A bait boat tows its rig by a loop of line on a sliding pin, and drops it when the pin is pulled in. This part guides the pin and holds the loop in place.

Datum: the pin's axis at the transom's outer face; x across, y aft, z up the transom, mm. The pin is 4 in diameter. Its tip stands at y 26.6 when ready and at 21.6 when withdrawn. A thumb tab sits on it at y 13 to 17, 7 wide up to z 3.4, and hangs to z -21, 15 wide; it moves 5 forward with the pin.

The transom offers M3 nuts behind holes at x ±17, z 0, and two blind holes, 3.1 across and 1.2 deep, at x ±6.5, z 8. The pin's seal lies in the transom, so centre on it. Each M3 screw brings an O-ring, 4 x 1, to seal its hole. The rig's lead pulls 2 N. Wet, gritty use; 10,000 a year.

The pin needs a straight guide, and the loop needs a gap it can always fall out of. A hood moulded in PA6-GF30 does both, 22 mm wide, 43 mm over its screw ears and 27.5 mm long.

- The fork is open below and at both sides. It runs from y 22 to 25 at its mouth and, with 1° of draft, from 22.16 to 24.84 at the pin's axis. The withdrawn pin clears it there by 0.56 mm, so the loop is free.
- The ready pin reaches 1.76 mm into the last wall. It is held on both sides of the loop.
- Three walls carry 4.3 mm holes in line. At the pin's axis the front one is about 3.5 mm thick and the one before the fork 2.5 mm.
- The pocket between them is open below. The tab moves there, grit and water fall out, and the mould's core withdraws the same way.
- Two 3 mm pegs, 1 mm long, enter the blind holes and centre the guide on the seal.
- Recesses 0.8 mm deep squeeze the 1 mm O-rings by a fifth.

The model, in FreeCAD:

```python
"""Hook housing. A hood on the transom. The rig's loop hangs on the pin, in the fork between its last two walls."""

from math import radians, tan

import FreeCAD as App
import Part
from FreeCAD import Vector

PORT, STARBOARD = 1, -1
SIDES = (PORT, STARBOARD)
DRAFT = 1
CLEAR_D = 3.4
HOOK_W = 22
HOOK_TOP = 13
HOOK_BOTTOM = -9
HOOK_L = 27.5
HOOK_WALL = 2.2
HOOK_FORK, HOOK_SCREWS, HOOK_EAR_T = (22, 25), 34, 3
HOOK_PIN_D = 4
SCREW_SEAL_SEAT = 0.8
PEG_AT, PEG_D, PEG_L = (6.5, 8), 3, 1  # two pegs in blind holes of the transom centre the hood on the pin's seal


def both_sides(half):
    """A port half's points, and their starboard twins in reverse."""
    return [*half, *((-x, y) for x, y in reversed(half) if abs(x) > 1e-6)]


def polygon(points):
    return Part.makePolygon([*points, points[0]])


def panel(x0, x1, y0, y1, z):
    return polygon([Vector(x0, y0, z), Vector(x1, y0, z), Vector(x1, y1, z), Vector(x0, y1, z)])


def drafted(x0, x1, y0, y1, start, end, draft=DRAFT):
    """A panel extruded from start to end along z; it narrows toward the end."""
    inset = abs(end - start) * tan(radians(draft))
    return Part.makeLoft([
        panel(x0, x1, y0, y1, start),
        panel(x0 + inset, x1 - inset, y0 + inset, y1 - inset, end),
    ], True, True)


def along_y(points, y0, y1):
    """An x, z polygon extruded from y0 to y1."""
    return Part.Face(polygon([Vector(x, y0, z) for x, z in points])).extrude(Vector(0, y1 - y0, 0))


def along_x(points, x0, x1):
    """A y, z polygon extruded from x0 to x1."""
    return Part.Face(polygon([Vector(x0, y, z) for y, z in points])).extrude(Vector(x1 - x0, 0, 0))


def rod_y(at, d, y0, y1, draft=0):
    """A round of diameter d at y0, which narrows toward y1 by the draft."""
    base, way, length = Vector(at[0], y0, at[1]), Vector(0, y1 - y0, 0), abs(y1 - y0)
    if draft:
        return Part.makeCone(d / 2, d / 2 - length * tan(radians(draft)), length, base, way)
    return Part.makeCylinder(d / 2, length, base, way)


def hook_fork():
    return drafted(-HOOK_W / 2 - 2, HOOK_W / 2 + 2, *HOOK_FORK, HOOK_BOTTOM, HOOK_TOP - HOOK_WALL)


half, ears = HOOK_W / 2, HOOK_SCREWS / 2 + 4.5
housing = along_y(both_sides([(half, HOOK_BOTTOM), (half - 0.5, HOOK_TOP - 2), (half - 2, HOOK_TOP)]), 0, HOOK_L)
housing = housing.fuse(along_y(both_sides([(ears, HOOK_BOTTOM), (ears - 0.3, 3), (ears - 2, 5)]), 0, 5).common(
    along_x([(0, HOOK_BOTTOM), (HOOK_EAR_T + 0.08, HOOK_BOTTOM), (HOOK_EAR_T - 0.08, 5), (0, 5)], -ears, ears))).removeSplitter()
housing = housing.cut(drafted(HOOK_WALL - half, half - HOOK_WALL, HOOK_EAR_T + 0.3, HOOK_FORK[0] - HOOK_WALL, HOOK_BOTTOM, HOOK_TOP - HOOK_WALL))
housing = housing.cut(hook_fork())
housing = housing.cut(rod_y((0, 0), HOOK_PIN_D + 0.3, -1, HOOK_L + 1))
for side in SIDES:
    for d, depth in ((CLEAR_D, 5), (6.1, SCREW_SEAL_SEAT)):
        housing = housing.cut(rod_y((side * HOOK_SCREWS / 2, 0), d, -1, depth))
housing = housing.multiFuse([rod_y((side * PEG_AT[0], PEG_AT[1]), PEG_D, 0, -PEG_L, 5) for side in SIDES])

result = housing.removeSplitter()
Part.show(result)
```
